- Closes an opening in the round steel base of a palletizing robot and lets the slew motor's leads out.
- Base wall: 750 mm outside diameter, 8 mm thick, axis upright.
- Opening: 42° of the circumference wide, 180 mm high. The wall is free for 35 mm above it and for more on the other sides.
- Leads: one of 12 mm, one of 7 mm and three of 4 mm, all leaving at the middle of the opening through a rubber grommet made for a 36 mm hole.
- No load beyond a pull on the leads.
- Grain dust outside. Fitters take it off by hand to reach the leads.
- 120 a year.

This is a dust lid that has to lie close on a round wall, so I cut it from 2 mm S235, roll it to 375 mm inside radius and paint it. Flat sheet would gape at the sides.

It spans 52° by 236 mm. That laps the opening by about 33 mm at each side and 28 mm above and below, enough for a row of screws on solid wall and still inside the 35 mm that is free above.

Six M6 screws hold it, three along each upright edge. The middle pair keeps the upright edges down. The curved edges are longer, about 340 mm, and have no screw between the corners, so the sheet must not be rolled tighter than the wall, or it gapes there. If it comes out slightly flatter, the screws draw it down. Their 6.6 mm holes are cut flat, before rolling. The 36 mm hole for the grommet sits in the centre.

Fitters handle the cover, so its edges get a 0.3 mm chamfer on the mill, outside and inside, before painting. Broken on the outside only, the cover would keep a sharp inner edge, and fingers close round that one as it comes off.

The part in CadQuery (millimetres):

```python
"""Lead cover."""

import cadquery as cq

SHEET_EDGE = 0.3
CLEAR = {4: 4.5, 5: 5.5, 6: 6.6, 8: 9, 10: 11, 12: 13.5, 14: 15.5, 16: 17.5, 20: 22}
GROMMET_HOLE = 36


def grid(xs, ys):
    return [(x, y) for x in xs for y in ys]


def both(size, middle=0):
    return (middle - size, middle + size)


DRUM_D = 750
LEAD_COVER, LEAD_COVER_HOLES = (26, 236), grid(both(24), (-106, 0, 106))  # half angle and height; angle and height of each screw
DOOR_T = 2


def radial_drill(d, angle, z):
    """A cutter through the drum's sheet, pointing away from the z axis."""
    return (
        cq.Workplane("YZ", origin=(DRUM_D / 2 - DOOR_T, 0, z))
        .circle(d / 2)
        .extrude(3 * DOOR_T)
        .rotate((0, 0, 0), (0, 0, 1), angle)
    )


def rolled(inside, t, height, start, sweep):
    """A hoop about z, from the angle start on."""
    return (
        cq.Workplane("XZ")
        .moveTo(inside / 2 + t / 2, 0)
        .rect(t, height)
        .revolve(sweep, (0, 0, 0), (0, 1, 0))
        .rotate((0, 0, 0), (0, 0, 1), start)
    )


def drum_cover(half, height, holes):
    cover = rolled(DRUM_D, DOOR_T, height, -half, 2 * half)
    cover = cover.faces("%CYLINDER").edges().chamfer(SHEET_EDGE)  # outside and inside, as fingers close round both
    for angle, z in holes:
        cover = cover.cut(radial_drill(CLEAR[6], angle, z))
    return cover


def make_lead_cover():
    return drum_cover(*LEAD_COVER, LEAD_COVER_HOLES).cut(radial_drill(GROMMET_HOLE, 0, 0))


result = make_lead_cover()
```
